This housing at the front of an industrial quadcopter keeps rain off the flight controller, holds two battery connectors and lets cooling air cross; 20,000 are needed a year. With x from the centreline, y forward and z up from the frame's deck, in mm: M3 deck threads lie at (±42, 84) and (±30, 131), and a 66 x 22 cable opening at y 68; connector bodies of 26 x 12 pierce the rear face, y 49, at x ±36, z 46, with 2.2 mm screws 17 to each side; the controller, 1.6 thick with its underside at z 9, rests on an inertia plate and gel pads, together 7 high and glued to the housing's floor, and floats 0.8 each way round 6.2 holes at (±27, 88) and (±27, 114). A 14.1 camera barrel looks forward at z 19, a 30 x 30 air duct crosses at y 112 under the lid, and the lid's underside is at z 92 over a foam seal 1.6 thick when squeezed; four 2.2 mm screws at z 86 hold the lid by its tabs, through the side walls at y 62 and through the front at x ±38; stay within x ±65 and y 145.

The nose is a deep open box with many small fixings, so at this volume it is injection moulded in PC-ABS. Side walls are 1.6 mm and the floor is 2 mm, rounded into the walls with R1. The front and side walls lean in toward the floor so that the box leaves its mould.

The rim stops at z 90.4, which leaves the 1.6 mm for the foam. The connector openings are 26.3 x 12.3 mm, and columns behind the rear wall give their screws 4.4 mm of plastic to hold in.

Four posts, 4.6 mm across at the top, stand in the controller's 6.2 mm holes and so allow 0.8 mm of sway. They end at z 11.4, 0.8 mm above the board, where a washer can limit its lift.

Each side wall has five slots of 26 x 2.6 mm opposite the duct. The front is thickened round the camera hole, which is 14.4 mm across.

CAD program (CadQuery, mm):

```python
"""Nose."""

from math import copysign, radians, tan
import cadquery as cq

DECK_Z = 289
TRAY_Z = 381
BAY_H = TRAY_Z - DECK_Z
BULKHEAD_Y = 49
NOSE_Y = 142
WALL = 2
SKIN = 1.6
COVE = WALL / 2  # radius of the mouldings' inside corners
GASKET_GAP = 1.6
NOSE_H = BAY_H - GASKET_GAP
NOSE_SCREWS = [(s * x, y) for x, y in ((42, 84), (30, 131)) for s in (1, -1)]
WIRE_WAY = (66, 22, 4, 0, 68)  # width, length, radius, centre: through deck and nose floor
FLIGHT_Y = 101
FLIGHT_Z = 298
FLIGHT_HOLES = [(s * 27, t * 13) for s in (1, -1) for t in (1, -1)]
SNUBBER_D = 4.6
SWAY = 0.8
DUCT_Y = 112
PILOT_Z = 308
BOARD_T = 1.6
PACK_X = 38
CELL_X = -2


def headings(corners):
    points = [cq.Vector(c[0], c[1], 0) for c in corners]
    return points, [(b - a).normalized() for a, b in zip(points, points[1:] + points[:1])]


def moved_in(corners, insets):
    """The corners with each edge moved in by its own amount."""
    points, ways = headings(corners)
    moved = []
    for i, (_, _, r) in enumerate(corners):
        turn = ways[i - 1].cross(ways[i]).z
        point = points[i] + (ways[i] * insets[i - 1] - ways[i - 1] * insets[i]) * (1 / turn)
        moved.append((point.x, point.y, r - copysign(1, turn) * min(insets[i - 1], insets[i])))
    return moved


def outline(corners, z):
    """A wire from corners (x, y, radius), anticlockwise."""
    points, ways = headings(corners)
    turns = []
    for i, corner in enumerate(corners):
        a, b, point = ways[i - 1], ways[i], points[i] + cq.Vector(0, 0, z)
        run = corner[2] * tan(a.getAngle(b) / 2)
        turns.append((point - a * run, a, point + b * run))
    edges = []
    for i, (start, way, end) in enumerate(turns):
        edges.append(cq.Edge.makeLine(turns[i - 1][2], start))
        edges.append(cq.Edge.makeTangentArc(start, way, end))
    return cq.Wire.assembleEdges(edges)


def prism(corners, *levels):
    """A drafted body through levels (height, insets)."""
    wires = [outline(moved_in(corners, insets), z) for z, insets in levels]
    return cq.Workplane(obj=cq.Solid.makeLoft(wires, True))


def oblong(w, h, r):
    return cq.Sketch().rect(w, h).vertices().fillet(r).reset()


def facing_forward(y):
    """A workplane across the nose at y, with its normal along +y and its y axis up."""
    return cq.Workplane(cq.Plane((0, y, 0), (-1, 0, 0), (0, 1, 0)))


def both_sides(half):
    return half + [(-x, *rest) for x, *rest in reversed(half)]


NOSE = both_sides([(62, BULKHEAD_Y, 3), (62, 84, 8), (56, 95, 8), (56, NOSE_Y - 1, 10)])
NOSE_SIDE_AT = [cq.Plane((s * 61.95, 62, BAY_H - 6), normal=(s, 0, 0)) for s in (1, -1)]
NOSE_SIDE_AT += [cq.Plane((s * 38, NOSE_Y - 1.05, BAY_H - 6), normal=(0, 1, 0)) for s in (1, -1)]
INLET_XS, INLET_EAR = (PACK_X + CELL_X, -PACK_X - CELL_X), 17
SNUBBER_TOP = FLIGHT_Z + BOARD_T + SWAY


def nose_insets(rear, wall=0):
    return [wall + v for v in (1, 9, 1, 1, 1, 9, 1, rear)]


def nose_room():
    corners = [(x, y, max(r, 4)) for x, y, r in NOSE]
    room = prism(corners, (BAY_H, [SKIN] * 8), (WALL, nose_insets(1, SKIN)))
    return room.faces("<Z").edges().fillet(COVE)


# shell, open at the top
p = prism(NOSE, (0, nose_insets(0)), (BAY_H, [0] * 8)).cut(nose_room())
p = p.cut(
    cq.Workplane("XY", origin=(0, 95, NOSE_H)).box(200, 200, 10, centered=(True, True, False))
)

# floor openings
width, length, radius, way_x, way_y = WIRE_WAY
p = p.cut(
    cq.Workplane("XY")
    .pushPoints([(way_x, way_y)])
    .placeSketch(oblong(width, length, radius))
    .extrude(WALL, taper=2)
)
p = p.cut(cq.Workplane("XY").pushPoints(NOSE_SCREWS).circle(3.4 / 2).extrude(WALL, taper=1))

# snubber posts
posts = [(x, FLIGHT_Y + y) for x, y in FLIGHT_HOLES]
post_top = SNUBBER_TOP - DECK_Z
post_h = post_top - WALL
foot_r = SNUBBER_D / 2 + post_h * tan(radians(0.6))
p = p.union(
    cq.Workplane("XY", origin=(0, 0, WALL))
    .pushPoints(posts)
    .circle(foot_r)
    .extrude(post_h, taper=0.6)
)
p = p.cut(
    cq.Workplane("XY", origin=(0, 0, post_top))
    .pushPoints(posts)
    .circle(1.85 / 2)
    .extrude(4.4 - post_top, taper=0.55)
)

# cooling slots
p = p.cut(
    cq.Workplane("YZ")
    .pushPoints([(DUCT_Y, BAY_H - 26 + 5 * i) for i in range(5)])
    .placeSketch(oblong(26, 2.6, 1.2))
    .extrude(60, both=True)
)

# raised panels on the front, and the pilot hole
front = NOSE_Y - 1
for w, h, r, z, proud in (
    (80, 44, 6, 58, 1.2),
    (44, 24, 7, PILOT_Z - DECK_Z, 1.2),
    (60, 6, 2, 6.5, 0.4),
):
    p = p.union(
        facing_forward(front - 1.2)
        .pushPoints([(0, z)])
        .placeSketch(oblong(w, h, r))
        .extrude(1.2 + proud, taper=10)
    )
p = p.cut(
    cq.Workplane("XZ", origin=(0, front + 1.2, PILOT_Z - DECK_Z))
    .circle(14.4 / 2)
    .extrude(4.2, taper=1)
)

# inlets in the rear wall, with a screw ear on each side
ears = [x + s * INLET_EAR for x in INLET_XS for s in (1, -1)]
p = p.cut(
    facing_forward(BULKHEAD_Y)
    .pushPoints([(x, BAY_H / 2) for x in INLET_XS])
    .placeSketch(oblong(26.3, 12.3, 1))
    .extrude(3, taper=1)
)
p = p.union(
    cq.Workplane("XY", origin=(0, 0, WALL - 0.5))
    .pushPoints([(x, BULKHEAD_Y + 2.7) for x in ears])
    .placeSketch(oblong(5, 4.4, 1))
    .extrude(BAY_H / 2 + 3 - (WALL - 0.5), taper=0.6)
)
p = p.cut(
    facing_forward(BULKHEAD_Y)
    .pushPoints([(x, BAY_H / 2) for x in ears])
    .circle(1.75 / 2)
    .extrude(6)
)

# screw holes around the rim
for on in NOSE_SIDE_AT:
    p = p.cut(cq.Workplane(on).workplane(offset=1).circle(2.5 / 2).extrude(-4))

result = p
```
